- Job: hold the rear of a sliding 40 mm square tube that carries a track's idler wheel. The tube slides lengthways by 50 mm when the track is tensioned.
- Datum: outer face of the inner track plate (u = 0, outward) and the floor (z).
- Welded to the inner plate at u = 0. The outer track plate lies at u = 145 and is screwed on with two M10 bolts at z 186 and 225.
- Tube axis at u = 72, z = 192.
- Room: z 140 to 242, between a roller and a sheet roof.
- Load: an upward blow on the idler levers the tube's rear end down with 6.8 kN.
- Mud, water and grit; no lubrication.
- 240 needed yearly.

The guide must carry the tube and also tie the two track plates together, so it spans the full 145 mm between them. I cut it from 20 mm S355 plate by laser, 88 mm high from z 150 to 238.

A 40.6 mm square window would leave 0.3 mm a side on a tube of exactly 40 mm. That is too tight: such tube may measure 40.5 mm, which would leave 0.05 mm a side, less than a coat of paint, and the tube could jam. So the window is 41.5 mm square, which leaves the largest tube 0.5 mm a side and one of exactly 40 mm 0.75 mm. Its corners have a 4 mm radius. A second guide further forward holds the same tube, and I ask its designer for the same 41.5 mm window.

Under the window 21.25 mm of metal remains. Taken as a simple beam over 41.5 mm, it sees 6,800 × 41.5 / 4 over 20 × 21.25² / 6, or 47 MPa.

The outer plate's bolts go straight into the edge. The 20 mm thickness leaves 5 mm each side of an M10 thread, drilled and tapped 20 mm deep after cutting. No nuts or brackets are needed in the mud.

The part in CadQuery (millimetres):

```python
"""Rear guide."""

import cadquery as cq

TRACK_Y = 478
AXLE_THREAD = 20
TRACK_PLATE_Y = 555
TRACK_PLATE_T = 4
INNER_PLATE_Y = 406
FRAME_GAP = TRACK_PLATE_Y - TRACK_PLATE_T - INNER_PLATE_Y
GUIDE_T = 20
REAR_GUIDE = (566, 150, 238, (186, 225))
SLIDE_SIZE = 40
SLIDE_Z = 192


def slide_guide(guide):
    """x runs outward from the inner plate, y up from the tube's axis, which lies SLIDE_Z above the floor."""
    low, high = guide[1] - SLIDE_Z, guide[2] - SLIDE_Z
    plate = (
        cq.Workplane("XY", origin=(0, low, -GUIDE_T / 2))
        .box(FRAME_GAP, high - low, GUIDE_T, centered=False)
    )
    opening = (
        cq.Workplane("XY", origin=(TRACK_Y - INNER_PLATE_Y, 0, 0))
        .box(SLIDE_SIZE + 1.5, SLIDE_SIZE + 1.5, 2 * GUIDE_T)  # the tube may measure 0.5 over its size
        .edges("|Z")
        .fillet(4)
    )
    threads = (
        cq.Workplane("YZ", origin=(FRAME_GAP, 0, 0))
        .pushPoints([(z - SLIDE_Z, 0) for z in guide[3]])
        .circle(10 / 2)
        .extrude(-AXLE_THREAD)
    )
    return plate.cut(opening).cut(threads)


result = slide_guide(REAR_GUIDE)
```
